- Carries a rice mould out in front of the vertical rod that drives it, over open food.
- Datum: the mould's axis, at the top shoulder of its stem. The stem's spigot, 15.96 mm across, rises 29 mm from there, with a 5 mm cross hole at 15 mm.
- The rod, also 15.96 mm, stands 107.05 mm behind. It comes from below and ends at +63 mm, with a 5 mm cross hole at +48 mm. Both cross holes run left to right.
- Motion: 25 mm down and up, up to 2,000 times an hour.
- Load: about 50 N on the mould, 80 N if it is blocked high up.
- Fixed guards stand 28 mm to the left of the datum, 25.9 mm to the right and 102 mm above.
- 150 a year, wiped clean daily.

The load hangs 107 mm from the rod, so the joint matters more than the beam: 80 N x 0.107 m = 8.6 N m. In a 16 mm socket 30 mm deep the edge pressure is about 6 x 8,600 / (16 x 30^2) = 3.6 MPa, which acetal can bear. Half the depth would give 14 MPa.

That sets the beam's height at 40 mm, leaving a 10 mm roof over the socket. It is 46 mm wide, which keeps 2.9 mm from the right-hand guard. The front end steps down by 33 mm to meet the lower stem. Under 80 N the beam bends by about 0.05 mm.

Acetal needs no coating above food and keeps the moving mass low. The arm is milled from a block. Both sockets open downward, so water can't stand in them, and 5 mm cross holes take the pins. Upright corners have a radius of 8 mm for wiping.

CAD program (OpenSCAD, mm):

```openscad
// Press arm. The origin is on the mould's axis at the beam's underside, 33 above the brief's datum.

$fn = 96;

TEETH = 8;
STEP = 360 / TEETH;
POCKET_R = 106;
LOOP_Y = 175;

PRESS_Y = LOOP_Y + POCKET_R * sin(3 * STEP);
PRESS_ROD_Y = 357;
PRESS_ARM_Z = [905, 945];
PRESS_STEM_TOP = 872;
ARM_SOCKET = 30;

reach = PRESS_ROD_Y - PRESS_Y;
low = PRESS_ARM_Z[0];
top = PRESS_ARM_Z[1];
eps = 0.01;

// A rectangle with corners of radius r.
module rect(x0, x1, y0, y1, r) {
    hull()
        for (x = [x0 + r, x1 - r], y = [y0 + r, y1 - r])
            translate([x, y]) circle(r);
}

// A rod's socket, open at the bottom, and the hole for its cross pin.
module socket() {
    translate([0, 0, -eps]) cylinder(d = 16, h = ARM_SOCKET + eps);
    translate([0, 0, ARM_SOCKET / 2])
        rotate([0, 90, 0]) cylinder(d = 5, h = 60, center = true);
}

difference() {
    union() {
        linear_extrude(top - low) rect(-23, 23, -22, reach + 20, 8);
        translate([0, 0, PRESS_STEM_TOP - low])
            linear_extrude(low - PRESS_STEM_TOP + eps) rect(-23, 23, -22, 50, 8);
    }
    for (p = [[reach, 0], [0, PRESS_STEM_TOP - low]])
        translate([0, p[0], p[1]]) socket();
}
```
